- Joins a prosthetic hand to its forearm, and turns there by hand against friction.
- Datum: friction face at X 0; the hand lies toward +X.
- Hand's chassis: flat face at X 6 with a 14 mm bore, and three M3 threads at radius 11.8, at 20, 160 and 270 degrees.
- Forearm: friction ring 42 / 31 mm against X 0; bearing bush of 16.08 mm bore from X -1.3 to -9.
- Behind the bush: a 1 mm washer, X -9 to -10, that must turn with the hub; then a disc spring and an M16 x 1 nut ending at X -14.2.
- A 3 mm stop pin points to -X at radius 11.8, at 90 degrees.
- Cables pass through the middle in a sleeve of 11.4 mm.
- Loads: 5 N m bending, 2 N m friction torque.
- 150 a year; sweat.

Bending and thread both fall on a thin hollow journal, so I turn the hub from 7075 and anodise it. The journal is 16 mm outside and 11.5 mm inside. At the thread's root, 5 N m gives about 25 MPa, so the cable sleeve sets the bore and strength doesn't.

Journal, friction face and thread are cut in one chucking, so they run true to each other. The journal is 17 mm long, which leaves nearly 3 mm of thread behind the nut. Two flats, 14.6 mm apart, key the washer. They run 0.3 mm past it, so it can always seat.

The flange is 42 x 6 mm. Its screw heads sink 3.2 mm from the friction side and lie between the journal and the friction ring's bore, so nothing rubs on them. A pilot of 13.95 x 2 mm centres the hand.

The part in build123d (millimetres):

```python
"""Wrist hub. Its Z is the brief's X: the friction face lies at Z 0, the hand toward +Z."""

import math
from build123d import *

STOP_PIN = 3
RUN = 0.05
LEAD_IN = 0.3
METAL_PRESS = 0.02
CLEAR = {2: 2.2, 2.5: 2.7, 3: 3.4, 4: 4.3}
HEAD_ROOM = {2: 4.4, 2.5: 4.9, 3: 5.8, 4: 8}
WEB_X = (-8, -1)
HUB_D, HUB_T, PILOT_BORE, PILOT_L, SPIGOT_D, SPIGOT_L, SPIGOT_FLATS, HUB_BORE = 42, 6, 14, 2, 16, 17, 14.6, 11.5
HUB_SCREW_R = 11.8
HUB_SCREW_ANGLES = (20, 160, 270)
HUB_SEAT = 3.2
FRICTION_T = 1
Z = (0, 0, 1)
CUT = Mode.SUBTRACT
UP = (Align.CENTER, Align.CENTER, Align.MIN)
SIDES = (1, -1)


def polar(radius, angle):
    return radius * math.cos(math.radians(angle)), radius * math.sin(math.radians(angle))


def about(middle, width):
    return middle - width / 2, middle + width / 2


def aim(at, along):
    """A place whose Z points along a direction."""
    return Location(Plane(at, z_dir=along))


def brick(x, y, z, mode=Mode.ADD):
    """A box between three pairs of limits."""
    with Locations(tuple(sum(pair) / 2 for pair in (x, y, z))):
        Box(*(abs(pair[1] - pair[0]) for pair in (x, y, z)), mode=mode)


def rod(at, along, d, length, mode=Mode.ADD):
    """A boss or a hole from a point along a direction."""
    with Locations(aim(at, along)):
        Cylinder(d / 2, length, align=UP, mode=mode)


def bore(at, along, d, length, through=False):
    """A hole with a lead-in at its mouth, or at both ends."""
    rod(at, along, d, length, CUT)
    with Locations(aim(at, along), *[aim(Vector(at) + Vector(along) * length, -Vector(along))] * through):
        Cone(d / 2 + LEAD_IN, d / 2, LEAD_IN, align=UP, mode=CUT)


def turned(profile):
    """The half section of a turned piece from (radius, z) points."""
    with BuildSketch(Plane.XZ) as half:
        Polygon(*profile, align=None)
    return half.sketch


HUB_SCREWS = [polar(HUB_SCREW_R, a) for a in HUB_SCREW_ANGLES]
PILOT_D = PILOT_BORE - RUN
FLATS_X = WEB_X[0] - FRICTION_T + 0.3
HUB_PROFILE = [(HUB_BORE / 2, -SPIGOT_L), (SPIGOT_D / 2 - 0.7, -SPIGOT_L), (SPIGOT_D / 2, 0.7 - SPIGOT_L), (SPIGOT_D / 2, 0), (HUB_D / 2 - 0.3, 0), (HUB_D / 2, 0.3),
               (HUB_D / 2, HUB_T - 0.3), (HUB_D / 2 - 0.3, HUB_T), (PILOT_D / 2, HUB_T), (PILOT_D / 2, HUB_T + PILOT_L - 0.4), (PILOT_D / 2 - 0.4, HUB_T + PILOT_L), (HUB_BORE / 2, HUB_T + PILOT_L)]

with BuildPart() as hub:
    revolve(turned(HUB_PROFILE), Axis.Z)
    for side in SIDES:  # flats that drive the keyed washer
        brick((side * SPIGOT_FLATS / 2, side * SPIGOT_D), about(0, SPIGOT_D), (-SPIGOT_L, FLATS_X), CUT)
    for at in HUB_SCREWS:
        rod((*at, 0), Z, CLEAR[3], HUB_T, CUT)
        rod((*at, 0), Z, HEAD_ROOM[3], HUB_SEAT, CUT)
    bore((0, HUB_SCREW_R, 0), Z, STOP_PIN - METAL_PRESS, HUB_T)

result = hub.part
```
